A toothed belt drives the hip of a small robot. It is tensioned by pressing on the back of one run, midway between the pulleys. Design the rolling piece that touches the belt.

- Belt: 9 mm wide, bent back by about 21° in all.
- Belt tension: rated for 180 N, but up to 317 N when the servo stalls (2.42 N m on a pitch radius of 7.64 mm).
- It turns on a fixed stainless steel pin, 4.94 mm in diameter, between two shoulders 10.2 mm apart.
- Belt speed: up to 57 mm/s, in both directions.
- Dry room, no regular oiling.
- Four pieces cover a year.

At stall the belt's pull on the roller is 2 × 317 × sin 10.5° = 116 N. On a 5 mm bore with about 9.4 mm of bearing length that is 2.5 MPa, so the piece can run directly on its pin without a ball bearing or separate bush. Brass C360 runs well on stainless steel and cuts easily.

The roller bears a stall, but the belt is then 76% over its rating, and no roller can cure that. The servo's controller must hold the torque to 1.37 N m, which is 180 N on the 7.64 mm pitch radius. If the hip needs more, the belt must be wider, and this piece and its pin longer.

It is a plain cylinder, 7 mm in diameter and 10 mm long. That leaves a 1 mm wall round the bore, 0.5 mm of width on each side of the belt, and 0.2 mm of end play between the shoulders. At full belt speed it turns at about 156 rpm.

So small a roller bends the belt sharply, which I accept because the belt turns through only 21° on it.

Turning and reaming in one chucking keeps bore and outside concentric, so the tension doesn't pulse. The piece is then parted off and faced.

The model, in FreeCAD:

```python
"""Roller."""

import FreeCAD as App
import Part
from FreeCAD import Vector

LEAD = 0.3
BELT_W = 9
FACE = BELT_W + 1
ROLLER_D = 7
ROLLER_BORE = 5

roller = Part.makeCylinder(ROLLER_D / 2, FACE)
bore = Part.makeCylinder(ROLLER_BORE / 2, FACE + 2, Vector(0, 0, -1))
part = roller.cut(bore)

rims = [e for e in part.Edges if isinstance(e.Curve, Part.Circle)]
result = part.makeChamfer(LEAD, rims)
Part.show(result)
```
